- Ties a drone's side beams at front and rear; one piece serves both ends.
- Datum: its centre; x along it, y outward from the chassis, z up.
- Side beams: 60 mm high, inner faces at x ±175; tops and undersides flush.
- Corner cleats: 6 mm plates on those faces, with legs 30.2 mm apart astride this part. 8 mm hollow dowels run along y at x ±154, z ±19.
- On top: M4 screws at x ±35 and ±100, y 6. A load cell has M4 at x 0, y −7 and 9, and a 5.5 mm lead boot at y 1; the lead leaves outward at z 12.
- Underneath: M4 at x ±126 and ±140, y −3 (legs), and x ±85, y 3 (tray).
- Outer face: M3 at x ±40, z 16 (battery plug).
- Loads: 450 N down at the load cell; 343 N of lift each side, 609 mm beyond the dowels.
- Outdoors, spray; 4,000 a year.

The neighbours fix the outline at 30 × 60 mm; wall and length are mine. A constant hollow section with threads on three sides suits a 6063-T6 extrusion, sawn and drilled.

Flanges are 4 mm, which gives an M4 screw 5.7 turns of thread without inserts. Webs are 3 mm, enough for six turns of M3. Lift bends it most: 343 N × 609 mm at the dowel holes, on a section modulus of 7,450 mm³, is 28 MPa. The dowels, 38 mm apart, carry that as 5.5 kN each, or 115 MPa on the webs. The beam is weakest at x 0, where the load cell's holes and its lead's hole leave 6,010 mm³: the same moment makes 35 MPa there, and the cell's 450 N, midway between dowels 308 mm apart, adds 6 MPa. 6063-T6 bears these 41 MPa with ease.

The length is 337 mm, so each sawn end stands 0.5 mm clear of its cleat plate. The reamed 8 mm dowel holes then set the chassis width, and saw tolerance does not.

Both ends of the chassis get the same drilling, so the beam is turned round for the other end and some holes stay empty. The load cell's lead leaves through an 8 mm hole in the outer web.

CAD program (build123d, mm):

```python
"""Crossbeam."""

from math import radians, tan
from build123d import *

SIDES = (-1, 1)
BEAM_W, BEAM_H, BEAM_Z = 30, 60, 501
BEAM_WEB, BEAM_FLANGE = 3, 4
FRAME_X = 205
INNER_X = FRAME_X - BEAM_W
TOP, UNDER = BEAM_Z + BEAM_H / 2, BEAM_Z - BEAM_H / 2
CROSS_Y = 243
CROSS_GAP = 0.5  # the hollow dowels locate a crossbeam, so its sawn ends stand clear of the cleats
CLEAT_T = 6
CLEAT_BOLTS = ((154, BEAM_Z - 19), (154, BEAM_Z + 19))  # x, z
SLEEVE_D = 8
SOCKET_SCREWS = ((183, 213), (183, 196), (140, 240), (126, 240))
CELLS = (((-162, 40), 180), ((162, 40), 0), ((0, -215), -90))  # where each load cell is bolted to the tank, and the way it runs to its beam
CELL_SCREWS = ((21, 0), (37, 0))
CELL_LEAD = 29
CELL_WAY = 6
TRAY_SCREWS = ((-85, 246), (85, 246))
PLATE_SCREWS = [(x, 249) for x in (-100, -35, 35, 100)]
PLUG_SCREWS = ((-40, 517), (40, 517))


def peg(at, way, d, length, draft=0.0):
    """A pin, boss or hole from a point along a direction; draft narrows it on the way."""
    plane = Plane(origin=at, z_dir=way)
    if draft:
        return Solid.make_cone(d / 2, d / 2 - length * tan(radians(draft)), length, plane)
    return Solid.make_cylinder(d / 2, length, plane)


def spot(place, *point):
    return (place * Pos(*point)).position


UP = Vector(0, 0, 1)
DOWN = Vector(0, 0, -1)
AFT = Vector(0, 1, 0)


def cell_place(k):
    (x, y), angle = CELLS[k]
    return Pos(x, y, TOP) * Rot(0, 0, angle)


def clear(at, along, d, depth):
    return dict(at=Vector(at), along=Vector(along), d=d, depth=depth)


def tapped(at, along, d, depth):
    return dict(clear(at, along, d, depth), tap=d)


def reamed(at, along, d, depth):
    return dict(clear(at, along, d, depth), ream=d)


def bored(holes):
    return [peg(h["at"], h["along"], h["d"], h["depth"]) for h in holes]


def cell_holes(place):
    return [clear(spot(place, CELL_LEAD, 0), DOWN, CELL_WAY, BEAM_FLANGE), *(tapped(spot(place, *at), DOWN, 4, BEAM_FLANGE) for at in CELL_SCREWS)]


BEAM_CORNER = 1
CLEAT_FACE = INNER_X - CLEAT_T
CROSS_HALF = CLEAT_FACE - CROSS_GAP


def crossbeam_holes():
    """As at the rear; the front beam is the same, turned round."""
    back = CROSS_Y + BEAM_W / 2
    holes = [reamed((s * x, back, z), -AFT, SLEEVE_D, BEAM_W) for s in SIDES for x, z in CLEAT_BOLTS]
    holes += [clear((0, back, BEAM_Z + 12), -AFT, CELL_WAY + 2, BEAM_WEB), *cell_holes(Rot(0, 0, 180) * cell_place(2))]
    holes += [tapped((s * x, y, UNDER), UP, 4, BEAM_FLANGE) for s in SIDES for x, y in SOCKET_SCREWS if x < INNER_X]
    holes += [tapped((x, y, UNDER), UP, 4, BEAM_FLANGE) for x, y in TRAY_SCREWS]
    holes += [tapped((x, y, TOP), DOWN, 4, BEAM_FLANGE) for x, y in PLATE_SCREWS]
    holes += [tapped((x, back, z), -AFT, 3, BEAM_WEB) for x, z in PLUG_SCREWS]
    return [dict(h, at=h["at"] - Vector(0, CROSS_Y, BEAM_Z)) for h in holes]


across = Plane.YZ
half_length = CROSS_HALF
holes = crossbeam_holes()

with BuildPart() as bar:
    with BuildSketch(across):
        RectangleRounded(BEAM_W, BEAM_H, BEAM_CORNER)
        RectangleRounded(BEAM_W - 2 * BEAM_WEB, BEAM_H - 2 * BEAM_FLANGE, BEAM_CORNER, mode=Mode.SUBTRACT)
    extrude(amount=half_length, both=True)
    add(bored(holes), mode=Mode.SUBTRACT)

result = bar.part
```
